I need the nut that holds an air needle's hub in its aluminium holder. Take the holder's top face as z 0 and the needle's axis as centre.

The holder is threaded M8 x 1, 8.5 deep. The hub's flat top, 5.9 across, lies at z -8. It has an open gland 2.5 across with an O-ring in it, which your nut must close. A sample needle of 0.79 mm slides through the O-ring and the nut by 31 mm at every injection, and is threaded in from above by hand.

Piercing a septum pushes the hub up with 30 N. Above the holder, 14 mm of height and a 15 mm circle are free. For service the sample needle is taken out, and a tool can then come straight down through a 7 mm hole above the nut. Splashes of water and solvent occur. 250 a year.

The nut must press on the hub, not on the holder, or the gland stays open. So its thread is 8 long, and its head begins 2 above the holder's face.

Piercing loads the thread with 30 N over about π × 7 × 8 × 0.5 = 88 mm², or 0.3 MPa. Plastic is enough. Acetal turns cleanly, stands the splashes and will not score the needle.

The bore is 1 mm, 0.1 clear of the needle all round. From above it is opened to 2 mm for the first 10, which makes threading easier and leaves 5.7 of guiding bore.

The tool has to pass a 7 mm hole. A 4 mm hexagon key is 4.6 across its corners and does. Its socket is 4 deep, drilled 4.1 first, so that the rotary broach cuts only the corners. The head is 11 across and ends at z 8, inside the free room.

CAD program (build123d, mm):

```python
"""Air nut. M8 x 1; it holds the hub down and closes the gland. With the sample needle out, a hexagon key reaches its socket through the 7 mm hole above. Here z 0 is the nut's lower end, which lies at z -8 from the holder's top face."""

from math import cos, radians, sin, tan
from build123d import *

AIR_NUT_H = 16
AIR_SOCKET = (4, 4)
X, Y, Z = Vector(1, 0, 0), Vector(0, 1, 0), Vector(0, 0, 1)
CUT = Mode.SUBTRACT
SKETCH_ON = {"x": (Plane.YZ, 1, X), "y": (Plane.XZ, -1, Y), "z": (Plane.XY, 1, Z)}


def facing(point, way, x=None):
    """A place whose z axis points along way."""
    return Plane(point, x_dir=x, z_dir=way).location


def polar(r, angle, z=0):
    return Vector(r * cos(radians(angle)), r * sin(radians(angle)), z)


def prism(axis, outline, a0, a1, mode=Mode.ADD):
    """Extrudes an outline of corners (u, v) or (u, v, radius) along x, y or z."""
    plane, sign, way = SKETCH_ON[axis]
    with BuildSketch(plane.offset(sign * a0)) as sketch:
        Polygon(*[c[:2] for c in outline], align=None)
        for u, v, r in (c for c in outline if len(c) > 2 and c[2]):
            fillet(sketch.vertices().sort_by_distance((u, v, 0))[0], r)
    extrude(sketch.sketch, amount=a1 - a0, dir=way, mode=mode)


def turned(profile, points=((0, 0, 0),), way=Z, mode=Mode.ADD):
    """Revolves a profile of (radius, height) about way at each point."""
    solid = Solid.revolve(Face(Wire.make_polygon([(r, 0, h) for r, h in profile])), 360, Axis.Z)
    with Locations(*[facing(p, way) for p in points]):
        add(solid, mode=mode)


def pegs(points, way, d, length, mode=Mode.ADD):
    with Locations(*[facing(p, way) for p in points]):
        Cylinder(d / 2, length, align=(Align.CENTER, Align.CENTER, Align.MIN), mode=mode)


def holes(points, way, d, depth):
    pegs(points, way, d, depth, CUT)


def point_of(d):
    """Height of a 118 degree drill point."""
    return d / 2 / tan(radians(59))


def drilled(points, way, d, depth):
    turned([(0, 0), (d / 2, 0), (d / 2, depth), (0, depth + point_of(d))], points, way, CUT)


def turned_air_nut():
    with BuildPart() as nut:
        top = AIR_NUT_H
        turned([(0, 0), (3.3, 0), (4, 0.7), (4, 8), (3.3, 8), (3.3, 10), (5.5, 10), (5.5, top - 0.5), (5, top), (0, top)])
        drilled([(0, 0, top)], -Z, AIR_SOCKET[0] + 0.1, AIR_SOCKET[1] + 1)
        drilled([(0, 0, top)], -Z, 2, 10)
        holes([(0, 0, 0)], Z, 1, top)
    return nut.part


def socket(across, top, depth):
    prism("z", [tuple(polar(across / 2 / cos(radians(30)), 60 * k))[:2] for k in range(6)], top - depth, top, CUT)


blank = turned_air_nut()
with BuildPart() as nut:
    add(blank)
    socket(AIR_SOCKET[0], AIR_NUT_H, AIR_SOCKET[1])

result = nut.part
```
